A benchtop robot has a bridge on two columns; this is the left one, which also hides the cables. Datum: x from the machine's middle, y from its nose, z from the floor.

It stands against the base's side plate and the beam's end, both at x -230. The beam covers y 375 to 478 and ends at z 693; be flush with it. The base takes M8 at y 394 and 459, z 74 and 106, with 6 mm dowels at z 90. The beam takes M6 at y 411 and 462, z 607 and 685, with 4 mm dowels at y 403, z 605 and 687.

Cables enter through a 32 mm grommet at (426.5, 90) and leave at (440, 646). An M4 belt-tensioning screw is turned from outside at (397, 646). A cap sits on top (M4, y 380 and 473). Covers screw on in front and behind (M3, x -258, z 631 and 661). The drive pushes sideways with up to 63 N at z 646; sway may reach 0.3 mm. 300 a year.

Cables inside and screws from outside ask for a hollow section, so this is an extrusion in 6063-T6, 35 x 103 mm and 633 mm long. The 103 mm follow the beam. The 35 mm come from the sway: with 4 mm side walls the section has 232,000 mm⁴. Free over 540 mm above the upper base screws, it bends 63 x 540³ / (3 x 69,000 x 232,000) = 0.21 mm, even without help from the beam.

The front and rear walls are 10 mm thick because they take the threads for cap and covers. The M8 and M6 screws bear on the inner wall. Their heads pass through larger holes in the outer wall, 14 and 11 mm, so tightening them doesn't squash the tube. The tensioning screw gets a smaller pair of the same kind.

Of each two dowels, one has a round hole and the other a slot that points at it. The lower cable hole is 36 mm, to clear the lip of the grommet in the side plate; the upper one is 32 mm.

The part in FreeCAD (millimetres):

```python
"""Left column. side: -1 the left column, which carries the cables and the X belt's jack screw, 1 the right one.

Here x is measured from the column's own middle, which stands at x -247.5 in the machine; y and z are the machine's.
"""

import FreeCAD as App
import Part
from FreeCAD import Vector

G18, G14 = 9.73, 13.16  # ISO 228 pipe threads G1/8 and G1/4
PITCH = {3: 0.5, 4: 0.7, 5: 0.8, 6: 1, 8: 1.25, 10: 1.5, 12: 1.25, 30: 1.5, G18: 0.907, G14: 1.337}
TAP_DRILL = {3: 2.5, 4: 3.3, 5: 4.2, 6: 5, 8: 6.8, 10: 8.5, 12: 10.8, 30: 28.5, G18: 8.8, G14: 11.8}
CLEARANCE = {3: 3.4, 4: 4.5, 5: 5.5, 6: 6.6, 8: 9}
COUNTERBORE = {3: 6.2, 4: 7.8, 6: 11, 8: 14}
SLIP = 0.02
DOWEL_SLOT = 1  # the second dowel of a pair stands in a slot that is this much longer than wide
BASE_HALF = 230
COLUMN_W, COLUMN_Y, COLUMN_Z, COLUMN_WALL, COLUMN_END = 35, (375, 478), (60, 693), 4, 10
COLUMN_MID = sum(COLUMN_Y) / 2
COLUMN_BOLTS = [(y, z) for y in (394, 459) for z in (74, 106)]
COLUMN_DOWELS = [(394, 90), (459, 90)]
DUCT_D, DUCT_LOW, DUCT_HIGH = 32, (COLUMN_MID, 90), (440, 646)  # cable way through the left column
CAP_SCREWS = [(0, -46.5), (0, 46.5)]
BEAM_Z = 646
BEAM_BOLTS, BEAM_DOWELS = [(v, w) for v in (-39, 39) for w in (-3, -54)], [(-41, 5), (41, 5)]
COVER_SCREW_X, COVER_SCREW_V = 258, 15
X_FLOOR_Y = 408
JACK_W = 11
WAY = {"+x": (1, 0, 0), "-x": (-1, 0, 0), "+y": (0, 1, 0), "-y": (0, -1, 0), "+z": (0, 0, 1), "-z": (0, 0, -1)}


def on(side, level, points):
    """Places on the face that looks toward side, each a point and the direction out of the face."""
    k = "xyz".index(side[1])
    return [(Vector(*p[:k], level, *p[k:]), Vector(*WAY[side])) for p in points]


def around(centres, offsets):
    return [(a + u, b + v) for a, b in centres for u, v in offsets]


def corners(width, height, centres):
    return around(centres, [(a * width / 2, b * height / 2) for a in (-1, 1) for b in (-1, 1)])


def both(half):
    return (-half, half)


def rounded_bar(x, y, z, radius):
    """A box between the given limits, its upright edges rounded."""
    height = z[1] - z[0]
    bar = Part.makeBox(x[1] - x[0], y[1] - y[0], height, Vector(x[0], y[0], z[0]))
    upright = [e for e in bar.Edges if abs(e.BoundBox.ZLength - height) < 0.01]
    return bar.makeFillet(radius, upright)


def drill(shape, places, d, depth):
    return shape.cut([Part.makeCylinder(d / 2, depth, at, -out) for at, out in places])


def tap(shape, places, d, depth):
    """A blind thread, drilled two pitches deeper."""
    shape = drill(shape, places, d, depth)
    return drill(shape, places, TAP_DRILL[d], depth + 2 * PITCH[d])


def hole_and_slot(shape, places, d, depth):
    """For pairs of dowels that another piece holds: the slot points at the hole, and takes up the error in their distance."""
    r = (d + SLIP) / 2
    for hole, slot in zip(places[::2], places[1::2]):
        shape = drill(shape, [hole], d + SLIP, depth)
        at, out = slot
        along = (at - hole[0]).normalize()
        across = out.cross(along) * r
        a, b = at - along * (DOWEL_SLOT / 2), at + along * (DOWEL_SLOT / 2)
        wire = Part.Wire([
            Part.LineSegment(a + across, b + across).toShape(),
            Part.Arc(b + across, b + along * r, b - across).toShape(),
            Part.LineSegment(b - across, a - across).toShape(),
            Part.Arc(a - across, a - along * r, a + across).toShape(),
        ])
        shape = shape.cut(Part.Face(wire).extrude(out * -depth))
    return shape


def column_body():
    body = rounded_bar(both(COLUMN_W / 2), COLUMN_Y, COLUMN_Z, 2)
    cavity = rounded_bar(both(COLUMN_W / 2 - COLUMN_WALL), (COLUMN_Y[0] + COLUMN_END, COLUMN_Y[1] - COLUMN_END), COLUMN_Z, 2)
    body = body.cut(cavity)
    for x, y in corners(COLUMN_W, 90, [(0, COLUMN_MID)]):
        # two shallow lines down each side
        body = body.cut(Part.makeBox(1.6, 2, COLUMN_Z[1] - COLUMN_Z[0], Vector(x - 0.8, y - 1, COLUMN_Z[0])))
    return body


side = -1

inner, outer = (("-x", -COLUMN_W / 2), ("+x", COLUMN_W / 2))[::side]
beam, dowels = ([(X_FLOOR_Y - w, BEAM_Z + v) for v, w in holes] for holes in (BEAM_BOLTS, BEAM_DOWELS))
cover = [(side * (COVER_SCREW_X - BASE_HALF - COLUMN_W / 2), BEAM_Z + v) for v in both(COVER_SCREW_V)]

p = column_body()
for m, holes in ((8, COLUMN_BOLTS), (6, beam)):  # the screws bear on the inner wall and go in through the outer
    p = drill(p, on(*inner, holes), CLEARANCE[m], COLUMN_WALL)
    p = drill(p, on(*outer, holes), COUNTERBORE[m], COLUMN_WALL)
p = hole_and_slot(p, on(*inner, COLUMN_DOWELS), 6, COLUMN_WALL)
p = hole_and_slot(p, on(*inner, dowels), 4, COLUMN_WALL)
p = tap(p, on("-y", COLUMN_Y[0], cover) + on("+y", COLUMN_Y[1], cover), 3, 7.5)
p = tap(p, on("+z", COLUMN_Z[1], around([(0, COLUMN_MID)], CAP_SCREWS)), 4, 9)
if side < 0:
    p = drill(p, on(*inner, [DUCT_LOW]), DUCT_D + 4, COLUMN_WALL)
    p = drill(p, on(*inner, [DUCT_HIGH]), DUCT_D, COLUMN_WALL)
    p = drill(p, on(*inner, [(X_FLOOR_Y - JACK_W, BEAM_Z)]), CLEARANCE[4], COLUMN_WALL)
    p = drill(p, on(*outer, [(X_FLOOR_Y - JACK_W, BEAM_Z)]), COUNTERBORE[4], COLUMN_WALL)

result = p
Part.show(result)
```
